Fingers and loose cables must be kept from under the moving yokes of a bench machine, whose skirt is open at the bottom. The skirt measures 370 × 310 mm outside. Four rubber feet are held by M6 screws at ±155 and ±125 mm from its centre, and the lowest yoke comes down to 5 mm above the feet's upper faces. The underside has to open for service. The heaters' 220 V leads run inside the skirt, which is earthed. It stands on lab benches where liquid may be spilt, and 100 are built a year.

The feet's screws are already there, so they can hold the cover too: four 7 mm holes on their 310 × 250 pattern, and no other fastener to hold it. Taking off the feet opens the base.

The room is 5 mm high. A flat 2 mm sheet leaves 3 mm under the lowest yoke. A folded tray would be stiffer, but upturned edges would have to fit inside the skirt, and the sheet needs no fold to cover the opening.

At 366 × 306 mm the plate's edge stays 2 mm inside the skirt's outer face. Even with the play in the holes it can't stick out and catch a hand that lifts the machine. It is cut by laser from DC01, with corners of 3 mm radius, and powder coated against spills.

Held by the feet alone, the plate would touch only paint and rubber, and a damaged heater lead could make it live. So it has a 4.5 mm hole, 120 mm to the left of its centre and 75 mm in front of it, for an M4 earth screw with a serrated washer that cuts through the coat. A 2.5 mm² wire joins this screw to the machine's earth under the chamber's floor, 98 mm above the plate. It is 200 mm long: enough for the plate to be turned over to the left like a page, which takes about 170 mm, but too short for its slack to get under the yokes. The nearest yoke begins 113 mm behind the screw, and the slack reaches less than 90 mm. The two earth screws under the floor each hold a wire already, so the floor's designer is asked for a third M4 thread there, blind and 9 mm deep, 140 mm to the left of the plate's centre and 95 mm in front of it.

The part in build123d (millimetres):

```python
"""Base plate. Keeps fingers and cables from under the yokes; the feet's screws hold it.

The origin is the middle of the skirt's front, at the plate's underside; the skirt's centre is at y = 155.
"""

from build123d import *

UP = (0, 0, 1)
RIGHT = (1, 0, 0)
BACK = (0, 1, 0)
WIDTH = 370
DEPTH = 310
FOOT_INSET = 30
SKIRT_T = 2
BASE_T = 2  # the plate that closes the skirt from below
PLATE_EARTH = (-120, 80)  # an M4 screw, whose serrated washer earths the plate through its coat
HALF = WIDTH / 2
CORNERS = [Pos(x, y) * Rot(0, 0, 90 * k) for k, (x, y) in enumerate([(-HALF, 0), (HALF, 0), (HALF, DEPTH), (-HALF, DEPTH)])]
ON_BASE = (Align.CENTER, Align.CENTER, Align.MIN)


def facing(at, way, x=None):
    """A place at a point, with its z along a way."""
    return Plane(at, x_dir=x or (BACK if abs(way[0]) > 0.9 else RIGHT), z_dir=way).location


def point(place, *at):
    """A point of a frame, in the frame above it."""
    return [round(v, 3) for v in (place * Pos(*at)).position]


def holes(points, way, d, depth):
    with Locations(*[facing(at, way) for at in points]):
        Cylinder(d / 2, depth, align=ON_BASE, mode=Mode.SUBTRACT)


def rounded(place, w, h, r):
    with BuildSketch() as sketch:
        if 2 * r < min(w, h):
            RectangleRounded(w, h, r)
        else:
            SlotOverall(max(w, h), min(w, h), rotation=90 * (h > w))
    return place * sketch.sketch


def pad(at, way, w, h, r, length, mode=Mode.ADD):
    """A rounded rectangle or slot, extruded along a way."""
    extrude(rounded(facing(at, way), w, h, r), length, dir=way, mode=mode)


with BuildPart() as part:
    pad((0, DEPTH / 2, 0), UP, WIDTH - 2 * SKIRT_T, DEPTH - 2 * SKIRT_T, 3, BASE_T)
    holes([point(c, FOOT_INSET, FOOT_INSET, 0) for c in CORNERS], UP, 7, BASE_T)
    holes([(*PLATE_EARTH, 0)], UP, 4.5, BASE_T)

result = part.part
```
